A NEMA 17 stepper, 42.3 mm square, has to be centred on and screwed to a 4 mm thick flange in front of it. With the datum on the motor's axis in its front face, the motor has a pilot 22 mm across and 2 mm long and M3 threads 4.5 mm deep on a 31 mm square. The flange has a 25 mm bore, the front 1.5 mm of which is taken, and two M3 threads at y ±19. It is 45 wide and 28 high, with its lower corners cut by 10 mm and bites round the two upper motor screws. A housing 34 x 27 mm lies flat against the flange's other side, centred on the lead screw that the motor turns. The motor is screwed on from the front, after the flange and before the housing, whose edge would block the screw heads, and lies flat against this part. Holding torque is 0.31 N m; 500 a year, none wider than 90 mm.

The motor covers the two flange screws, so they are countersunk 0.1 mm below its face. The motor's own M3 x 8 screws come from the front. At 4.5 mm the plate leaves them 3.5 mm of thread in the motor.

A spigot of 24.99 mm, 1.5 mm long, enters the flange, and a 22 mm bore takes the pilot. Both are cut in the same set-up, because any error between them would put the motor off the screw's axis.

The plate is 62 mm wide and as high as the motor. Its lower part is 8.2 mm thick, with pockets for the lower screw heads, and its upper edge runs round the flange's cut corners with about 1 mm to spare. It ends 0.3 mm short of the flange's front face, because the housing's two lower corners reach over it beside the pockets: if it ended level, a step slightly too high, or a flange slightly too thin, would hold the housing off the flange. The screw heads, 3 mm high, still lie 0.7 mm below its face. A lug 9.5 mm long stands beside the motor. The plate is milled from aluminium flat bar in two set-ups and black anodised.

The model, in CadQuery:

```python
"""Motor plate. Origin: on the axis, in the face that the motor lies against (NEMA 17: pilot 22 h8 in H7, M3 on a 31 square)."""

import cadquery as cq

CLEAR = {2: 2.4, 2.5: 2.9, 3: 3.4, 4: 4.5}  # clearance holes
HEAD_ROOM = {2: 4.2, 3: 6.35, 4: 7.938}  # counterbores
SUNK_HEAD, SUNK_UNDER = 6.72, 0.1  # ISO 10642 M3; its head lies so far under the face
LEAD_IN = 0.3  # chamfer of seats, spigots and shaft ends
REGISTER = 0.01  # the spigot is so much thinner than the flange's bore
SPIGOT_D, SPIGOT_L = 25, 1.5
ADAPTER_T = 4
HOUSING_GAP = 0.3  # the thick part ends so far short of the flange's front face, clear of the housing's corners
ADAPTER_TAP, ADAPTER_SCREW_Y = 3, 19
PLATE_T, PLATE_NEAR, PLATE_FAR, PLATE_R = 4.5, 29.5, 32.5, 2.5
CRADLE_TOP, CRADLE_Y = -3, 25
CRADLE_LOW, CRADLE_R = -17.5, 6
LUG_L, LUG_W = 9.5, 10.5
LUG_H = 16
MOTOR_S = 42.3
MOTOR_TAP = 3
MOTOR_SQUARE = 31
PILOT_D = 22


def square(side):
    return [(a * side / 2, b * side / 2) for a, b in ((-1, -1), (1, -1), (1, 1), (-1, 1))]


MOTOR_HOLES = square(MOTOR_SQUARE)
ADAPTER_HOLES = [(s * ADAPTER_SCREW_Y, 0) for s in (-1, 1)]


def cradle_edge():
    """The upper edge of the plate's thick part, which cradles the adapter flange, from the near side to the far one."""
    half = [(CRADLE_Y - CRADLE_TOP + CRADLE_LOW, CRADLE_LOW), (CRADLE_Y, CRADLE_TOP)]
    return [(-PLATE_NEAR, CRADLE_TOP), *[(-y, z) for y, z in half[::-1]], *half, (PLATE_FAR, CRADLE_TOP)]


def edges_within(y, z):
    """Selects the edges whose centres lie within y of the middle and at the height z."""
    return cq.selectors.BoxSelector((-50, -y - 0.5, z - 0.5), (50, y + 0.5, z + 0.5))


front = cq.Plane.named("YZ", origin=(-PLATE_T, 0, 0))

thick = (
    cq.Workplane(front)
    .polyline([(-PLATE_NEAR, -MOTOR_S / 2), (PLATE_FAR, -MOTOR_S / 2), *cradle_edge()[::-1]])
    .close()
    .extrude(HOUSING_GAP - ADAPTER_T)
    .edges("|X and <Z")
    .fillet(PLATE_R)
    .edges("|X")
    .edges(edges_within(CRADLE_Y, CRADLE_TOP))
    .fillet(PLATE_R)
    .edges("|X")
    .edges(edges_within(CRADLE_Y - CRADLE_TOP + CRADLE_LOW, CRADLE_LOW))
    .fillet(CRADLE_R)
    .pushPoints(MOTOR_HOLES)
    .hole(HEAD_ROOM[MOTOR_TAP])
)

spigot = (
    cq.Workplane(front)
    .circle((SPIGOT_D - REGISTER) / 2)
    .extrude(-SPIGOT_L)
    .faces("<X")
    .edges()
    .chamfer(LEAD_IN)
)

lug = (
    cq.Workplane("YZ")
    .moveTo(PLATE_FAR - LUG_W / 2, MOTOR_S / 2 - LUG_H / 2)
    .rect(LUG_W, LUG_H)
    .extrude(LUG_L)
    .edges("|X and (<Y or >Z)")
    .fillet(PLATE_R)
)

plate = (
    cq.Workplane("YZ")
    .moveTo((PLATE_FAR - PLATE_NEAR) / 2, 0)
    .rect(PLATE_NEAR + PLATE_FAR, MOTOR_S)
    .extrude(-PLATE_T)
    .edges("|X")
    .fillet(PLATE_R)
    .union(thick)
    .union(spigot)
    .union(lug)
    .pushPoints([(0, 0)])
    .cskHole(PILOT_D, PILOT_D + 2 * LEAD_IN, 90)
    .pushPoints(MOTOR_HOLES)
    .hole(CLEAR[MOTOR_TAP])
    .pushPoints(ADAPTER_HOLES)
    .cskHole(CLEAR[ADAPTER_TAP], SUNK_HEAD + 2 * SUNK_UNDER, 90, PLATE_T)
)

result = plate
```
